The front of a dust-bag drawer in a robot's dock is also the dock's coloured accent. With x from the centreline, y back from the dock's front and z from the floor, it fills the gap from z 126 to 261 and back to y 55. It must continue the housing above: 163 mm half width at y 176, narrowing forward by 0.5 degrees, with 31 mm front corners. The drawer's plate lies at y 11 and offers screws of 2.9 mm at x 0 and 100, z 200. Two 10 x 3 mm magnets in the frame face forward at y 30.2, at x -101, z 138 and x 151.3, z 196. A 700 W blower breathes out behind it at x -101, z 196, and that air must escape out of sight. It is pulled open by hand every few weeks; 60,000 a year.

The door has to look like part of the tower yet move with the drawer. I mould it in ABS and paint it, since a metallic colour in the plastic would show flow lines. The 2.5 mm wall wraps the front and both sides to y 54.5, which leaves a 0.5 mm joint to the housing. The top 5.5 mm steps back by 0.5 mm as a trim line.

There is a floor but no top wall. Eight slots, 5 mm wide and 24.5 long, run through the floor on the blower's side, so the air leaves downward and no grille shows.

Two posts behind the front take the drawer's screws. Two more hold 10 x 3 mm magnets at y 30, only 0.2 mm from those in the frame, and keep the door shut without a latch. The hand pulls at the lower edge, where a small engraved triangle, 0.5 mm deep, marks the place. A whole floor, smooth underneath and running right back to the frame, would leave fingers nothing to hook there. So the floor is cut away over its middle 80 mm, from y 4 to the rear edge, and fingertips reach 7 mm up behind the front. The edge they pull on is 4 mm thick, which keeps it stiff where the floor is missing; like the slots, this opening needs no slide in the mould.

The part in CadQuery (millimetres):

```python
"""Bag door."""

import cadquery as cq
from math import cos, radians, sin, tan


def polar(r, angle):
    return r * cos(radians(angle)), r * sin(radians(angle))


DRAFT = 0.5
DOCK_WALL = 2.5
DOCK_COVE = DOCK_WALL / 2
LARGE = dict(pilot=2.3, boss=6.4)  # screw for plastics 2.9 x 9.5
LARGE_MAGNET = (10, 3)
HALF = 163
HEIGHT = 515
CORNER = 31
BAY_Y, SEAM_Y, REVEAL, DOOR_Z, TRIM_Z = 55, 176, 0.5, (126, 261), 255
CHAMBER_Y = 16.5
DRAWER_SCREWS, DOOR_MAGNETS = ((0, 200), (100, 200)), ((-101, 138), (151.3, 196))


def lean(height):
    return height * tan(radians(DRAFT))


def tower(inset=0):
    """The form that the front shell and the door share."""
    half = HALF - inset
    front = half - lean(SEAM_Y - inset)
    return (
        cq.Workplane("XY")
        .polyline([(-front, inset), (front, inset), (half, SEAM_Y), (-half, SEAM_Y)])
        .close()
        .extrude(HEIGHT)
        .edges("|Z")
        .edges("<Y")
        .fillet(CORNER - inset)
    )


def slab(low, high):
    """A block across the door, from its rear to beyond its front, drafted above and below."""
    rise = lean(rear + 1)
    return (
        cq.Workplane("YZ")
        .polyline([(rear, low), (rear, high), (-1, high - rise), (-1, low + rise)])
        .close()
        .extrude(200, both=True)
    )


def facing(y):
    """A workplane at y that looks to the front; its coordinates are (x, z)."""
    return cq.Workplane("XZ", origin=(0, y, 0))


DRAWER_Y = CHAMBER_Y - 3 - DOCK_WALL
MAGNET_Y = 30

low, high, rear = DOOR_Z[0], DOOR_Z[1] - REVEAL, BAY_Y - REVEAL

door = tower().intersect(slab(low, TRIM_Z))
door = door.union(tower(0.5).intersect(slab(low + 1, high)))

cavity = (
    tower(DOCK_WALL)
    .intersect(slab(low + DOCK_WALL, 300))
    .faces("<Z")
    .edges("not >Y")
    .fillet(DOCK_COVE)
)
door = door.cut(cavity)

# the mark where the hand pulls
triangle = cq.Sketch().polygon([polar(2.8, a) for a in (60, 180, 300, 60)]).vertices().fillet(0.4)
mark = cq.Workplane("ZX", origin=(0, 0, low + 8.5)).placeSketch(triangle).extrude(0.5, taper=20)
door = door.cut(mark)

# the blower's air leaves downward
vents = (
    facing(rear)
    .pushPoints([(x, low) for x in range(-136, -60, 10)])
    .rect(5, 8)
    .extrude(rear - 30, taper=DRAFT)
)
door = door.cut(vents)

# fingertips reach up here, behind the front's lower edge
grip = facing(rear).center(0, low).rect(80, 8).extrude(rear - DOCK_WALL - 1.5, taper=DRAFT)
door = door.cut(grip)

# screw bosses
posts = facing(DRAWER_Y).pushPoints(DRAWER_SCREWS).circle(LARGE["boss"] / 2).extrude(DRAWER_Y - 0.5, taper=-DRAFT)
pilots = facing(DRAWER_Y).pushPoints(DRAWER_SCREWS).circle(LARGE["pilot"] / 2).extrude(DRAWER_Y - 1.5, taper=DRAFT)
door = door.union(posts).cut(pilots)

# magnet holders, cored from the front wall's inner face
d, thick = LARGE_MAGNET
seat = MAGNET_Y - thick
holders = facing(MAGNET_Y).pushPoints(DOOR_MAGNETS).circle((d + 3) / 2).extrude(MAGNET_Y, taper=-DRAFT)
magnets = facing(MAGNET_Y).pushPoints(DOOR_MAGNETS).circle((d + 0.1) / 2).extrude(thick)
cores = facing(seat).pushPoints(DOOR_MAGNETS).circle((d - 1) / 2).extrude(seat, taper=DRAFT)
door = (
    door.union(tower(1).intersect(holders))
    .cut(magnets)
    .cut(tower(DOCK_WALL).intersect(cores))
)

result = door
```
